- Keeps a hand lever shut on a drone's folding arm, against vibration.
- Sits on a flat 5 mm wide, which falls away on both sides, held by one M3 screw.
- The lever comes down over it: 20 mm wide, centred on the screw. Shut, its upper edges are 13 mm above the flat and its underside about 6 mm.
- Needed hold at this place: 7 to 12 N, released by lifting the lever by hand, with no second movement.
- The lever must snap in by itself when pressed down.
- Spray mist, grit, daily washing.
- Four per drone, 1,600 a year.

One springy piece can do the holding, the release and the snapping in. It is a U of 0.3 mm stainless 301 strip, 8 mm wide, that straddles the lever. 301 comes hard enough to be a spring and doesn't rust. Laser cutting and bending need no dedicated die at this number.

Over the shut lever, the legs stand 21.2 mm apart, 0.6 mm clear of it on each side. Level with its upper edges they turn inward at 45 degrees and overlap each edge by 0.9 mm. The slope means that a firm lift wedges the legs apart, so no separate release is needed. Above that they flare outward, and the descending lever spreads them itself.

Bent to just that shape, the legs only touch the edges of the shut lever and don't press on them. The hold then starts from nothing and reaches about 2 N, far short of the 7 N needed. So the bends at the base go further, and each leg leans 5 degrees inward when free, which is how the program draws it. That presets each leg by 1.1 mm at the lever's edge, and a lift adds 0.3 mm before the slope rounds off. At about 2.1 N per mm, 1.4 mm gives 2.9 N sideways. The slope, with a friction of 0.2, makes 1.5 times that in lift, so the two legs hold about 9 N. Bends that are 1 degree out move this by 1.4 N, which keeps it within 7 to 12 N; from 4 degrees, with 7.5 N, it could fall to 6 N.

With the legs free, flares 4.5 mm long would stand only 20 mm apart at their ends and leave the 20 mm lever no room. At 6 mm they stand 21.9 mm apart, which lets the lever in even with the 0.4 mm that its joints let it move to either side.

Bends have a 1.6 mm inside radius, about five times the thickness, because hard strip cracks round a tight one. A 3.4 mm hole takes the screw, whose low head fits under the lever.

The part in build123d (millimetres):

```python
"""Latch catch."""

import math
from build123d import *

CLEAR = {3: 3.4, 4: 4.5, 5: 5.5, 6: 6.6}
SLEEVE_TOP = 22
LATCH_W = 20
LEVER_BACK = 35
CATCH_W = 8
CATCH_T = 0.3
CATCH_R = 1.6
CATCH_GAP = 21.2
CATCH_BARB = 3.2
CATCH_FLARE = 6
CATCH_FREE = 5  # degrees that each leg leans further inward when free than on the shut lever


def sin(a):
    return math.sin(math.radians(a))


def cos(a):
    return math.cos(math.radians(a))


def tan(a):
    return math.tan(math.radians(a))


def outline(corners):
    """A sketch from corners (u, v), or (u, v, radius) where they are rounded."""
    points, joints, edges = [Vector(c[0], c[1]) for c in corners], [], []
    for k, (p, c) in enumerate(zip(points, corners)):
        a, b, r = (points[k - 1] - p).normalized(), (points[(k + 1) % len(points)] - p).normalized(), c[2] if len(c) > 2 else 0
        half = a.get_angle(b) / 2
        joints.append((p + a * (r / tan(half)), p + (a + b).normalized() * (r / sin(half) - r), p + b * (r / tan(half))) if r else (p,))
    for this, following in zip(joints, joints[1:] + joints[:1]):
        if len(this) == 3:
            edges.append(Edge.make_three_point_arc(*this))
        if (following[0] - this[-1]).length > 1e-6:
            edges.append(Edge.make_line(this[-1], following[0]))
    face = Face(Wire(edges))
    return face if face.normal_at().Z > 0 else -face


def along(sketch, x0, x1, mode=Mode.ADD):
    """Extrudes an end view (y, z) from x0 to x1."""
    extrude(Plane.YZ.offset(x0) * sketch, x1 - x0, dir=(1, 0, 0), mode=mode)


def catch_line():
    """Half of the catch's inner face (y, z) on the shut lever, from the middle of its base: a leg, a barb that bears on the lever's edge, and a lead-in."""
    leg, base = CATCH_GAP / 2, CATCH_T
    knee = LEVER_BACK - SLEEVE_TOP - (leg - LATCH_W / 2)
    barb = (leg - CATCH_BARB * cos(45), knee + CATCH_BARB * sin(45))
    return [(0, base), (leg, base), (leg, knee), barb, (barb[0] + CATCH_FLARE * cos(45), barb[1] + CATCH_FLARE * sin(45))]


def freed(y, z, *r):
    """A corner of the leg, turned inward about the bend at the base to where it stands without the lever."""
    leg, base = CATCH_GAP / 2, CATCH_T
    u, v = y - leg, z - base
    return (leg + u * cos(CATCH_FREE) - v * sin(CATCH_FREE), base + u * sin(CATCH_FREE) + v * cos(CATCH_FREE), *r)


_, corner, knee, barb, end = catch_line()
t, r = CATCH_T, CATCH_R
inside = [(*corner, r), freed(*knee, r), freed(*barb, r + t), freed(*end)]
outside = [freed(end[0] + t * cos(45), end[1] - t * sin(45)), freed(barb[0] + t / cos(45), barb[1], r), freed(knee[0] + t, knee[1] + t * tan(22.5), r + t), (corner[0] + t * tan(45 + CATCH_FREE / 2), 0, r + t)]
with BuildPart() as part:
    along(outline(inside + outside + [(-y, *rest) for y, *rest in reversed(inside + outside)]), -CATCH_W / 2, CATCH_W / 2)
    Hole(CLEAR[3] / 2)

result = part.part
```
